- Two small rollers lift a moving dust strip inside a carriage. This part stops them from leaving their open slots, whichever way up the carriage is mounted.
- Datum: the carriage's middle and the floor of a recess 38 mm wide.
- The rollers' axes cross the recess at ±17 mm along it. Each roller is 10 mm in diameter and 24 mm long, and rises above the floor in a pocket 12 mm wide.
- Their journals, 3 mm in diameter, reach ±16 mm across. They lie in slots 3.2 mm deep, open at the floor.
- M3 threads, 6 mm deep, are on the centreline at ±10 mm across.
- The strip arches overhead: 5.1 mm above the floor in the middle, 2.9 mm at ±19.5 mm along. It must not be touched.
- The journals press on it lightly. Some metal dust gets in.
- 400 a year.

The part must cover the four journals but leave both rollers free, which gives an H. Its arms lie over the journals, and the notches between them begin 12.8 mm from the centreline, 0.8 mm beyond the rollers' ends. The journals keep 0.2 mm of height to turn in.

The strip sets the thickness. At the arms' ends, 19.5 mm from the middle, 2.9 mm is free; a 2 mm sheet leaves about 0.9 mm. Two countersunk M3 screws lie flush in the waist.

The outline is 39 × 37 mm, with 0.5 mm play to each side of the recess, so the screws alone locate it.

Stainless 304 needs no coating that the journals could rub off. The H is laser-cut from sheet and then countersunk.

The part in build123d (millimetres):

```python
"""Roller keeper."""

from build123d import *

CLEARANCE = {3: 3.4, 4: 4.5, 5: 5.5, 6: 6.6}
COUNTERSINK_M3 = 6.8
ROLLER_L = 24
ROLLER_PLAY = 0.3
ROLLER_POCKET = 12
LIFT_X = 17
KEEPER_X = 19.5
KEEPER_Y = 19
KEEPER_T = 2
KEEPER_PLAY = 0.5
KEEPER_BOLTS = [(0, -10), (0, 10)]


def on_top(z, points):
    return Locations(*[(x, y, z) for x, y in points])


def keeper_outline():
    """An H whose arms lie over the journals."""
    notch_x, notch_y, side = LIFT_X - ROLLER_POCKET / 2, ROLLER_L / 2 + ROLLER_PLAY + KEEPER_PLAY, KEEPER_Y - KEEPER_PLAY
    half = [(KEEPER_X, -side), (KEEPER_X, -notch_y), (notch_x, -notch_y), (notch_x, notch_y), (KEEPER_X, notch_y), (KEEPER_X, side)]
    return half + [(-x, -y) for x, y in half]


with BuildPart() as keeper:
    with BuildSketch():
        Polygon(*keeper_outline(), align=None)
    extrude(amount=KEEPER_T)
    with on_top(KEEPER_T, KEEPER_BOLTS):
        CounterSinkHole(CLEARANCE[3] / 2, COUNTERSINK_M3 / 2, counter_sink_angle=90)

result = keeper.part
```
